This housing hangs at the end of 2.6 m of robot arm and joins the pitch joint to the tool joint. Origin on the pitch axis, which is y; x forward, z up.

- Pitch reducer: face y = 14, pilot 152, twelve M8 on a 172 circle. Its motor: face y = 80.
- Tool reducer: axis x = 280, face z = −186, pilot 166, six M10 on a 188 circle. Its motor stands upright on z = −96, 110 from the tool axis, 122° round from x.
- Both motors: spigot 95, four M8 on a 130 circle.
- On the tool axis, at the top, a steel sleeve is pressed into a 56 bore.
- Rotary union: stands over the sleeve on z = −96, three M5 on a 78 circle.
- Conduit bracket: two M8 in a fin 135° round from x toward −y, 138 from the tool axis, at z = −128 and −156.
- A 6 mm dowel on its screw circle clocks each reducer.
- An 8 mm gauge pin, parallel to the pitch axis, 130 from it and 15° back from straight up, passes through the housing into the forearm when the forearm points straight down.
- A lug square under the forearm, at radius 120, y = 4 and 24° wide, meets a 30 mm polyurethane stop 1.5° past each end of the travel, which runs from the forearm 30° above level to 125° below.

It carries 180 kg and sees 1,900 N·m about pitch and 950 N·m about the tool axis, and is swung sideways with every bag. Both gear rooms hold grease. 500 a year.

Every kilogram here loads the whole arm, so the housing is aluminium A356, sand-cast with cores for the two gear rooms and aged to T6. The reducer and motor seats are milled afterwards.

The shape is a ring round the pitch axis and a drum round the tool axis, joined by a neck. Weight hardly troubles the neck. Sideways swings do, because the load hangs below it and twists it to and fro. It is therefore solid, 52 mm thick and 82 mm deep where it meets the drum, with no holes. It flares on 40 mm radii into the drum and the upright motor's boss, so that the twist meets no sharp corner. I estimate ±39 MPa against a fatigue limit of about 55, still to be tested.

Bosses inside the gear rooms keep the motor screws' holes blind, so grease can't leak along the threads. Two ears carry the polyurethane stops. O-ring recesses surround the motor spigots and the sleeve.

The part in CadQuery (millimetres):

```python
"""Wrist housing."""

import math
import cadquery as cq

WRIST_X, WRIST_DROP = 280, 250
LIMITS = {"A1": (-185, 185), "A2": (-140, -5), "A3": (0, 155), "A5": (-125, 30), "A6": (-350, 350)}
STOCK = 3  # on the castings' machined faces
DRAFT = 1.5
M = {5: (0.8, 4.2), 8: (1.25, 6.8), 10: (1.5, 8.5)}  # pitch, core
M8_CLEAR = 9
GAUGE_D = 8  # a gauge pin passes through a pair of reamed holes when its axis stands at the mastering angle
# bolt circles: count, radius, size, start
MOTOR_SQUARE, MOTOR_PLATE, MOTOR_SPIGOT, MOTOR_SCREW_L = 110, 10, 95, 25
MOTOR_BOLTS = (4, 65, 8, 45)
SPIGOT_DEPTH = 6
MOTOR_BOSS = 6  # bosses in the gear rooms keep the motor screws' holes blind
FACE_GLAND = (2.8, 1.5)
PITCH_PILOT, PITCH_PILOT_L, PITCH_POCKET, PITCH_MOTOR_AT = 152, 10, 44, 66
PITCH_CASE_BOLTS = (12, 86, 8, 15)
TOOL_PILOT, TOOL_PILOT_L, TOOL_FACE = 166, 8, 44
TOOL_CASE_BOLTS = (6, 94, 10, 32)
TOOL_MODULE, TOOL_WHEEL, TOOL_PINION = 2, 75, 35
TOOL_MOTOR_AT, TOOL_AZIMUTH = 90, 122
WRIST_DOWEL = (6, 16)
OVERRUN = 1.5  # a buffer is met this many degrees past the range
PITCH_BUFFER_D, PITCH_BUFFER_H, PITCH_BUFFER_STUD = 30, 25, 14
DOG_R, DOG_Y, DOG_ANGLE, DOG_HALF = 120, 4, 90, 12  # the lug under the forearm's end that meets the wrist's buffers, and its half width in degrees
PITCH_Y = 14  # where the pitch reducer sits on the wrist
WRIST_RING_R, WRIST_R, FLANGE_T = 97, 112, 20
WRIST_UNDER = -WRIST_DROP + FLANGE_T + TOOL_FACE
WRIST_NECK_UNDER, WRIST_NECK_TOP = -182, -100  # at the drum
WRIST_NECK = [(-40, -82), (90, 20), (150, WRIST_NECK_TOP, 40), (215, WRIST_NECK_TOP), (215, WRIST_NECK_UNDER), (85, WRIST_NECK_UNDER, 60)]
FIN_AZIMUTH, FIN_T, FIN_R, FIN_HOLES = -135, 24, 156, [(138, -128), (138, -156)]
FIN_OUTLINE = [(100, -178), (FIN_R, -172, 10), (FIN_R, -114, 10), (126, -114, 10), (116, -126, 8), (100, -126)]


def pos(x, y=0, z=0):
    return cq.Location(cq.Vector(x, y, z))


def about_x(angle):
    return cq.Location(cq.Vector(0, 0, 0), cq.Vector(1, 0, 0), angle)


def about_z(angle):
    return cq.Location(cq.Vector(0, 0, 0), cq.Vector(0, 0, 1), angle)


FLIP = about_x(180)
ALONG_Y = about_x(-90)


def polar(radius, angle):
    return radius * math.cos(math.radians(angle)), radius * math.sin(math.radians(angle))


def circle_of(bolts, at):
    count, radius, _, start = bolts
    return [at * pos(*polar(radius, start + 360 * k / count)) for k in range(count)]


def flipped(places):
    return [at * FLIP for at in places]


def outline(points):
    """A sketch through corners (x, y) or (x, y, radius)."""
    face = cq.Face.makeFromWires(cq.Wire.makePolygon([cq.Vector(*p[:2]) for p in points], close=True))
    for x, y, radius in (p for p in points if len(p) > 2 and p[2]):
        corner = min(face.Vertices(), key=lambda v: math.hypot(v.X - x, v.Y - y))
        face = face.fillet2D(radius, [corner])
    return cq.Sketch().face(face.outerWire())


def centred(width, height, radius=0):
    x, y = width / 2, height / 2
    return [(-x, -y, radius), (x, -y, radius), (x, y, radius), (-x, y, radius)]


def placed(body, at):
    return cq.Workplane(obj=body.val().moved(at))


def turn(points, at):
    """Revolves a profile of (radius, z) about the z of at."""
    return placed(cq.Workplane("XZ").placeSketch(outline(points)).revolve(360, (0, 0, 0), (0, 1, 0)), at)


def disc(d, z0, z1, at):
    return placed(cq.Workplane("XY", origin=(0, 0, z0)).circle(d / 2).extrude(z1 - z0), at)


def prism(points, z0, z1, at=pos(0)):
    return placed(cq.Workplane("XY", origin=(0, 0, z0)).placeSketch(outline(points)).extrude(z1 - z0), at)


def drafted(width, radius, z0, z1, at):
    """A square block with round corners that narrows from z0 to z1."""
    narrow = width - 2 * (z1 - z0) * math.tan(math.radians(DRAFT))
    foot = outline(centred(width, width, radius))
    head = outline(centred(narrow, narrow, radius)).moved(pos(0, 0, z1 - z0))
    return placed(cq.Workplane("XY", origin=(0, 0, z0)).placeSketch(foot, head).loft(ruled=True), at)


def seat(d, depth, at, lead=1):
    """A bore with a lead-in."""
    return turn([(0, -depth), (d / 2, -depth), (d / 2, -lead), (d / 2 + lead, 0), (0, 0)], at)


def sealed_seat(d, depth, at, lead=0.5):
    """A bore with a recess for an O-ring round its mouth."""
    r, (width, deep) = d / 2, FACE_GLAND
    return turn([(0, -depth), (r, -depth), (r, -deep - lead), (r + lead, -deep), (r + width, -deep), (r + width, 0), (0, 0)], at)


def drill_point(d):
    return d / 2 / math.tan(math.radians(59))


def tapped(places, size, thread):
    pitch, core = M[size]
    depth = thread + 3 * pitch
    return [turn([(0, 0), (size / 2, 0), (size / 2, -thread), (core / 2, -thread), (core / 2, -depth), (0, -depth - drill_point(core))], at)
            for at in places]


def through(places, d, wall):
    return [disc(d, -wall, 0, at) for at in places]


def plugged(places, wall):
    """M8 x 1, for the taper plugs of a grease room."""
    return through(places, 8, wall)


def motor_holes(flange):
    return tapped(circle_of(MOTOR_BOLTS, flange), 8, MOTOR_SCREW_L - MOTOR_PLATE + 3)


def leave_bosses(room, roof):
    """Leaves the motor's bosses standing in a gear room's core."""
    r = 1.5 * 8
    for at in circle_of(MOTOR_BOLTS, roof):
        room = room.cut(turn([(0, 0), (r + 2, 0), (r - 2, -MOTOR_BOSS, 2), (0, -MOTOR_BOSS)], at))
    return room


def case_dowel(bolts, at):
    """Midway between the first two screws, on the link that holds the case, with z out of it."""
    count, radius, _, start = bolts
    return at * about_z(start + 180 / count) * pos(radius) * FLIP


def dowel_seat(size, *places):
    """It takes half of the dowel, pressed."""
    d, depth = size[0] - 0.02, size[1] / 2 + 2
    return [turn([(0, 0), (d / 2, 0), (d / 2, -depth), (0, -depth - drill_point(d))], at) for at in places]


def buffer_seat(axis, angle, way, radius, along, height):
    """Where a buffer stands whose face lies on the radius at this angle, when it is met by what turns this way about the z of axis."""
    return axis * about_z(angle + way * OVERRUN) * pos(radius, way * height, along) * about_x(90 * way)


PITCH = pos(0, PITCH_Y, 0) * ALONG_Y  # in the wrist
PITCH_MOTOR = PITCH * pos(0, 0, PITCH_MOTOR_AT)
TOOL = pos(WRIST_X, 0, WRIST_UNDER)
PITCH_BUFFERS = [buffer_seat(ALONG_Y, DOG_ANGLE - limit + way * DOG_HALF, way, DOG_R, DOG_Y, PITCH_BUFFER_H) for way, limit in zip((1, -1), LIMITS["A5"])]  # in the wrist
PITCH_GAUGE = pos(*polar(130, -105))  # about the pitch axis, through the ear of the upper buffer
TOOL_MOTOR = TOOL * about_z(TOOL_AZIMUTH) * pos(TOOL_MODULE * (TOOL_WHEEL + TOOL_PINION) / 2, 0, TOOL_MOTOR_AT)
WRIST_TOP = TOOL * pos(0, 0, TOOL_MOTOR_AT)
FIN = pos(WRIST_X) * about_z(FIN_AZIMUTH) * about_x(90)  # x outward, y up, z away from the bracket
UNION_D, UNION_SEAT_R, UNION_BOLTS = 48, 47, (3, 39, 5, 60)
SLEEVE_SEAT = 56
SLEEVE_COLLAR = 64
SLEEVE_COLLAR_T = 4
SLEEVE = WRIST_TOP * pos(0, 0, -SLEEVE_COLLAR_T - 0.2)
UNION = WRIST_TOP * about_z(FIN_AZIMUTH + 20)
WRIST_PLUGS = circle_of((2, 70, 8, 20), WRIST_TOP * pos(0, 0, -1.5))
PITCH_PLUGS = circle_of((2, 64, 8, 0), PITCH_MOTOR)
NECK_Y = (24, 76)
NECK_FLARE = [(110, NECK_Y[0]), (135, NECK_Y[0], 40), (195, -25), (160, 110), (128, NECK_Y[1], 40), (110, NECK_Y[1])]  # into the drum and the motor's boss
TOOL_ROOF = 70  # of the gear room


def wrist_skin():
    top, roof = TOOL_MOTOR_AT + STOCK, TOOL_MOTOR_AT - 1.5
    skin = (
        turn([(0, -STOCK), (WRIST_R, -STOCK), (WRIST_R - 2.5, roof, 24), (UNION_SEAT_R + 2, roof), (UNION_SEAT_R, top), (0, top)], TOOL)  # drum
        .union(drafted(MOTOR_SQUARE + 8, 14, -top, STOCK, TOOL_MOTOR))  # tool motor's boss
        .union(turn([(0, -STOCK), (WRIST_RING_R, -STOCK), (WRIST_RING_R, PITCH_MOTOR_AT + STOCK, 6), (0, PITCH_MOTOR_AT + STOCK)], PITCH))
        .union(prism(WRIST_NECK, -NECK_Y[1], -NECK_Y[0], about_x(90)))
        .union(prism(NECK_FLARE, WRIST_NECK_UNDER, WRIST_NECK_TOP))
        .union(prism(FIN_OUTLINE, -FIN_T, 0, FIN))
    )
    for way, at in zip((1, -1), PITCH_BUFFERS):
        r, face = PITCH_BUFFER_D / 2, PITCH_Y + 2 - DOG_Y
        for inner, y0, y1 in ((-r - 3, -r, face), (-r - 26, face, face + 44)):
            ear = [(inner, 0), (r + 2, 0), (r - 4, -46, 10), (inner - 8, -46)]
            skin = skin.union(prism(ear, *sorted((-way * y0, -way * y1)), at * about_x(90)))  # buffer's ear
    return skin


def tool_room():
    r, spigot, top = TOOL_PILOT / 2 - 2, MOTOR_SPIGOT / 2 - 2, TOOL_MOTOR_AT + STOCK
    room = turn([(0, -45), (r - 2, -45), (r, -STOCK), (r, TOOL_ROOF, 8), (UNION_D / 2 - STOCK, TOOL_ROOF), (UNION_D / 2 - STOCK, top), (UNION_D / 2 - 5, top + 35), (0, top + 35)], TOOL)
    room = leave_bosses(room, TOOL_MOTOR * pos(0, 0, TOOL_ROOF - TOOL_MOTOR_AT))
    return room.union(turn([(0, -70), (spigot, -70, 5), (spigot, STOCK), (spigot - 2, 38), (0, 38)], TOOL_MOTOR))  # room for the pinion


def pitch_room():
    """The grease room between an in-line reducer and its motor, with a core print at each end."""
    r, neck = PITCH_PILOT / 2 - STOCK, MOTOR_SPIGOT / 2 - STOCK
    room = turn([(0, -40 - r / 4), (r, -40), (r, PITCH_POCKET, 8), (neck, PITCH_POCKET), (neck, PITCH_MOTOR_AT + 30), (0, PITCH_MOTOR_AT + 30)], PITCH)
    return leave_bosses(room, PITCH * pos(0, 0, PITCH_POCKET))


WRIST_HOLES = [*tapped(flipped(circle_of(TOOL_CASE_BOLTS, TOOL)), 10, 22), *motor_holes(TOOL_MOTOR),
               *through(circle_of(PITCH_CASE_BOLTS, PITCH_MOTOR), M8_CLEAR, PITCH_MOTOR_AT),
               *motor_holes(PITCH_MOTOR), *tapped(circle_of(UNION_BOLTS, UNION), 5, 11),
               *plugged(PITCH_PLUGS, 23), *through([FIN * pos(*at) for at in FIN_HOLES], 8, FIN_T),
               *tapped(PITCH_BUFFERS, 8, PITCH_BUFFER_STUD + 2), *through([ALONG_Y * PITCH_GAUGE * pos(0, 0, 60)], GAUGE_D, 72),
               *dowel_seat(WRIST_DOWEL, case_dowel(PITCH_CASE_BOLTS, PITCH), case_dowel(TOOL_CASE_BOLTS, TOOL))]
WRIST_PLUG_HOLES = plugged(WRIST_PLUGS, 20)

wrist = (
    wrist_skin()
    .cut(tool_room())
    .cut(pitch_room())
    .cut(disc(4 * WRIST_R, -10, 0, TOOL))
    .cut(seat(TOOL_PILOT, TOOL_PILOT_L + 1, TOOL * FLIP))
    .cut(disc(2 * WRIST_R, 0, 10, WRIST_TOP))
    .cut(prism(centred(MOTOR_SQUARE + 8, MOTOR_SQUARE + 8, 12), 0, 10, TOOL_MOTOR))
    .cut(disc(SLEEVE_COLLAR + 1, 0, 10, SLEEVE))
    .cut(sealed_seat(SLEEVE_SEAT, 24, SLEEVE))
    .cut(sealed_seat(MOTOR_SPIGOT, SPIGOT_DEPTH, TOOL_MOTOR))
    .cut(disc(2 * (WRIST_RING_R + 2), -30, 0, PITCH))
    .cut(seat(PITCH_PILOT, PITCH_PILOT_L + 1, PITCH * FLIP))
    .cut(disc(2 * (WRIST_RING_R + 2), 0, 30, PITCH_MOTOR))
    .cut(sealed_seat(MOTOR_SPIGOT, PITCH_MOTOR_AT - PITCH_POCKET, PITCH_MOTOR))
)
drilled = wrist.val().cut(*(hole.val() for hole in WRIST_HOLES + WRIST_PLUG_HOLES))

result = cq.Workplane(obj=drilled.clean())
```
